The pointed end of a lamp's cone shade is a separate piece that carries the shade, bulb holder and wires on the arm's neck. Along the shade's axis from the cone's theoretical point, the sheet shade (28.7° to the axis) begins at 15 mm with a flat end and a 10.2 mm hole; behind it come 0.4 mm of sheet, a 5 mm seat, a 0.9 mm washer, a 3 mm M10 × 1 nut, another 0.9 mm washer and a holder with 10 mm of M10 × 1 thread. The neck, 7.95 mm thick, comes in square at 9.5 mm and ends on the axis, and a 4.2 mm sleeve with the wires turns there toward the holder; a hand at the mouth brings 1.5 N·m, and 3,000 are made a year.

The outside carries the shade's 28.7° line on to a nose of 1 mm radius, so the two read as one cone. At 15 mm a flat shoulder backs the sheet, and from it a hollow M10 × 1 stud passes through everything else. The stack before the holder is 10.2 mm, so a 19.5 mm stud leaves 9.3 mm in the holder's thread.

A 6.3 mm bore passes the sleeve and runs down to the neck. At the thread's core the stud has a modulus of about 49 mm³, so 1.5 N·m gives 31 MPa.

The neck's Ø8 socket enters from one side and stops at the axis. It is milled, because a drill would skid on the sloping flank. The rest is turned from S355 bar, which takes the silver brazing that holds the neck, and is powder coated afterwards.

CAD program (CadQuery, mm):

```python
"""Cone tip."""

import math
import cadquery as cq

THREAD_D = 10
EDGE = 0.5  # chamfer of outer edges
BURR = 0.3  # chamfer of bores and small edges
DRILL_POINT = 140
SWIVEL_BORE = 8
CONE_HALF = 28.7
TIP_H, TIP_NOSE_R, NECK_DROP = 15, 1, 9.5
TIP_STUD = 19.5
TIP_BORE = 6.3
TIP_BORE_END = 9
SLOPE = math.tan(math.radians(CONE_HALF))
NOSE_Z = TIP_NOSE_R / math.sin(math.radians(CONE_HALF))  # centre of the rounded point


def point(d):
    """Height of the cone that a drill leaves."""
    return d / 2 / math.tan(math.radians(DRILL_POINT / 2))


def cone_r(z, inset=0):
    """Radius of the shade's cone, or of one that lies by inset within it."""
    return z * SLOPE - inset / math.cos(math.radians(CONE_HALF))


def nose(angle):
    """Point of the rounded nose, at an angle below the horizontal."""
    a = math.radians(angle)
    return TIP_NOSE_R * math.cos(a), NOSE_Z - TIP_NOSE_R * math.sin(a)


top = TIP_H + TIP_STUD

tip = (
    cq.Workplane("XZ")
    .moveTo(0, NOSE_Z - TIP_NOSE_R)
    .threePointArc(nose((90 + CONE_HALF) / 2), nose(CONE_HALF))
    .lineTo(cone_r(TIP_H), TIP_H)
    .lineTo(THREAD_D / 2, TIP_H)
    .lineTo(THREAD_D / 2, top - EDGE)
    .lineTo(THREAD_D / 2 - EDGE, top)
    .lineTo(TIP_BORE / 2 + BURR, top)
    .lineTo(TIP_BORE / 2, top - BURR)
    .lineTo(TIP_BORE / 2, TIP_BORE_END)
    .lineTo(0, TIP_BORE_END - point(TIP_BORE))
    .close()
    .revolve(360, (0, 0, 0), (0, 1, 0))
)

# the neck's socket
socket = (
    cq.Workplane("YZ", origin=(0, 0, NECK_DROP))
    .circle(SWIVEL_BORE / 2)
    .extrude(TIP_H)
)

result = tip.cut(socket)
```
